The last gear and output shaft of a 0.59 N·m steering servo. Heights are from the face of the fixed post that carries it.

- Journal on the post: 5.44 mm across, 2.0 high.
- Potentiometer shaft through the journal: 3 mm, two flats 2 mm apart, slotted, ending at 4.95. It must follow without play.
- Driving pinion: 11 teeth, module 0.5, shift +0.35, 11.0 mm away, from 0.1 to 3.45; ratio 3:1. Its own wheel, 15.05 across, turns from 3.45 to 7.05.
- Ball bearing 6 x 10 x 2.5, from 7.45 to 9.95.
- Case walls 8.8 mm from the axis.
- Two fixed ribs, 5.3 to 9.1 mm to either side of the axis and down to 3.6, must stop it at ±70°. Their flat stop faces lie square to the line from the pinion to the gear, 1.15 mm beyond the axis.
- Top, at 14.05: standard 25-tooth, 5.9 mm spline and an M2.5 thread for a saver screw.
- 200,000 a year.

A tooth force of 590/8.25 = 72 N on a 3 mm face gives roughly 190 MPa at the root, so the gear is steel. Teeth, spline, lug and keyed socket in one piece suit metal injection moulding at this volume. Afterwards the thread is tapped and the seat of the ball bearing is ground. The gear is then held by that seat while the journal's bore is ground from the other end, which keeps the two in line.

It has 33 teeth, 17.15 mm over the tips. The collar above them is 6.6 mm across and clears the pinion's wheel by 0.18 mm. A lug 2 mm across at 6.3 mm radius meets the ribs. Their flat faces leave it a lever of 6.3 x sin 70° = 5.92 mm, so it bears 590/5.92 = 100 N at stall.

Below, a 5.5 mm bore runs on the journal. The socket beyond it narrows by 3° a side, so it springs the slotted shaft's tips together and takes up the play. A ring cored 1.6 mm deep under the wheel thins its heavy web.

The model, in FreeCAD:

```python
"""Output gear. Its underside is at z = 0, which is 0.1 above the face of the post.

TOP, DECK (from which the post rises) and SPLINE_TOP are heights above the underside of the servo's case.
"""

import FreeCAD as App
import Part
from FreeCAD import Vector
from math import acos, cos, pi, radians, sin, tan

TOP = 37.5
DRAFT, STEEP_DRAFT, SHUT_OFF, SPLINE_DRAFT = 0.6, 2, 3, 0.3  # degrees
DECK = 23.2
LEAD_IN = 0.3
MODULE, TEETH, SHIFT, BACKLASH = 0.5, 33, -0.35, 0.03
PRESSURE_ANGLE = 20
WHEEL_1 = 1
WHEEL_2 = 2.3
PINION_FACE_3 = 3
GAP_1 = 0.45
GAP_2 = 0.4
GEAR_1_Z = DECK + 0.3  # undersides
GEAR_2_Z = GEAR_1_Z + WHEEL_1 + GAP_1
OUTPUT_Z = GEAR_2_Z + WHEEL_2 + GAP_2
WHEEL_4 = PINION_FACE_3
RING_D0, RING_D1, RING_DEPTH = 7.9, 12.4, 1.6  # cored underside of the output gear
COLLAR_D = 6.6
JOURNAL_D = 5.5
JOURNAL_DEPTH = 2.2
LUG_R = 6.3
LUG_D = 2
LUG_H = 2.6
SPLINE_TEETH, SPLINE_D, SPLINE_ROOT, SPLINE_L, SPLINE_TOP = 25, 5.9, 5.4, 2.2, 41.6  # section of the standard 25T servo spline
THREAD_D = 2.5
THREAD_DEPTH = 5.5
TAP_DRILL = 2.05
TAP_DRILL_DEPTH = 7
BEARING_BORE = 6
BEARING_W = 2.5
BEARING_SEAT_D = BEARING_BORE + 0.005  # k5
BEARING_Z, SEAT_CHAMFER = TOP - BEARING_W, 0.2  # the chamfer leads the bearing onto the shaft
POT_SOCKET, POT_SOCKET_DEPTH = (3.5, 2.15), 3.2  # at its mouth


def peg(d, z0, z1, at=(0, 0), draft=DRAFT):
    """Round boss or cored hole along z: d across at z0, narrowing toward z1."""
    height = abs(z1 - z0)
    base, way = Vector(at[0], at[1], z0), Vector(0, 0, z1 - z0)
    if draft:
        return Part.makeCone(d / 2, d / 2 - height * tan(radians(draft)), height, base, way)
    return Part.makeCylinder(d / 2, height, base, way)


def lead_in(d, z, way, size=LEAD_IN):
    """Chamfers the mouth of a hole that runs up (way 1) or down (way -1) from z."""
    return peg(d + 2 * size, z, z + way * size * 1.2, draft=45)


def teeth(mate):
    """Involute outline with round roots. Toward the mate (degrees) the wheel has a gap."""
    alpha, pitch = radians(PRESSURE_ANGLE), MODULE * TEETH / 2
    base, root = pitch * cos(alpha), pitch - (1.25 - SHIFT) * MODULE
    tip = MODULE * (TEETH / 2 + 1 + SHIFT)
    foot = root + MODULE / 4
    thickness = MODULE * (pi / 2 + 2 * SHIFT * tan(alpha)) - BACKLASH / 2

    def half(r):
        roll = acos(min(base / r, 1))
        return thickness / (2 * pitch) + tan(alpha) - alpha - tan(roll) + roll

    def at(r, angle):
        return Vector(r * cos(angle), r * sin(angle), 0)

    def flank(points):
        curve = Part.BSplineCurve()
        curve.interpolate(points)
        return curve.toShape()

    radii, step = [foot + (tip - foot) * k / 5 for k in range(6)], 2 * pi / TEETH
    edges = []
    for k in range(TEETH):
        a = radians(mate) + step * (k + 0.5)
        edges += [
            flank([at(r, a - half(r)) for r in radii]),
            Part.LineSegment(at(tip, a - half(tip)), at(tip, a + half(tip))).toShape(),
            flank([at(r, a + half(r)) for r in reversed(radii)]),
            Part.Arc(at(foot, a + half(foot)), at(root, a + step / 2), at(foot, a + step - half(foot))).toShape(),
        ]
    return Part.Face(Part.Wire(edges))


def spline(z, height):
    """The standard servo spline: 25 teeth, 5.9 across, with its sides leaning in."""
    flank = [(SPLINE_ROOT, -0.42), (SPLINE_D, -0.1), (SPLINE_D, 0.1), (SPLINE_ROOT, 0.42)]
    low = []
    for k in range(SPLINE_TEETH):
        for d, part in flank:
            a = 2 * pi * (k + part) / SPLINE_TEETH
            low.append(Vector(d / 2 * cos(a), d / 2 * sin(a), z))

    count, inset, up = len(low), height * tan(radians(SPLINE_DRAFT)), Vector(0, 0, 1)
    high = []
    for i, p in enumerate(low):
        # inward normals of the two sides that meet at this corner
        n1 = up.cross((p - low[i - 1]).normalize())
        n2 = up.cross((low[(i + 1) % count] - p).normalize())
        high.append(p + (n1 + n2) * (inset / (1 + n1.dot(n2))) + up * height)

    faces = [Part.Face(Part.makePolygon(ring + ring[:1])) for ring in (low, high)]
    for i in range(count):
        j = (i + 1) % count
        faces.append(Part.Face(Part.makePolygon([low[i], low[j], high[j], high[i], low[i]])))
    return Part.makeSolid(Part.makeShell(faces))


def flatted(z, d, flats, height):
    """The socket for the potentiometer's shaft with its two flats."""
    y0 = flats / 2
    y1 = y0 - height * tan(radians(SHUT_OFF))
    section = Part.makePolygon([
        Vector(-d, -y0, z), Vector(-d, y0, z),
        Vector(-d, y1, z + height), Vector(-d, -y1, z + height), Vector(-d, -y0, z),
    ])
    slab = Part.Face(section).extrude(Vector(2 * d, 0, 0))
    return peg(d, z, z + height, draft=SHUT_OFF).common(slab)


shoulder, top = BEARING_Z - OUTPUT_Z, SPLINE_TOP - OUTPUT_Z

gear = teeth(180).extrude(Vector(0, 0, WHEEL_4))
gear = gear.cut(peg(RING_D1, 0, RING_DEPTH, draft=STEEP_DRAFT))
hub = peg(RING_D0, RING_DEPTH, 0, draft=STEEP_DRAFT)
lug = peg(LUG_D, WHEEL_4, WHEEL_4 + LUG_H, (LUG_R, 0))
collar = peg(COLLAR_D, WHEEL_4, shoulder)
seat = peg(BEARING_SEAT_D, shoulder, top - SPLINE_L, draft=0)
seat = seat.makeChamfer(SEAT_CHAMFER, [e for e in seat.Edges if e.CenterOfMass.z > top - SPLINE_L - 0.01])
splined = spline(top - SPLINE_L - SEAT_CHAMFER, SPLINE_L + SEAT_CHAMFER)
splined = splined.common(peg(SPLINE_D + 2 * SPLINE_L, top - SPLINE_L - LEAD_IN, top, draft=45))
for boss in (hub, lug, collar, seat, splined):
    gear = gear.fuse(boss).removeSplitter()

# below: the bore for the deck's journal and the socket for the potentiometer; above: the saver screw's thread
for hole in (
    peg(JOURNAL_D, 0, JOURNAL_DEPTH, draft=0),
    lead_in(JOURNAL_D, 0, 1),
    flatted(JOURNAL_DEPTH, *POT_SOCKET, POT_SOCKET_DEPTH),
    peg(TAP_DRILL, top, top - TAP_DRILL_DEPTH, draft=0),
    peg(THREAD_D, top, top - THREAD_DEPTH, draft=0),
):
    gear = gear.cut(hole)

result = gear.removeSplitter()
Part.show(result)
```
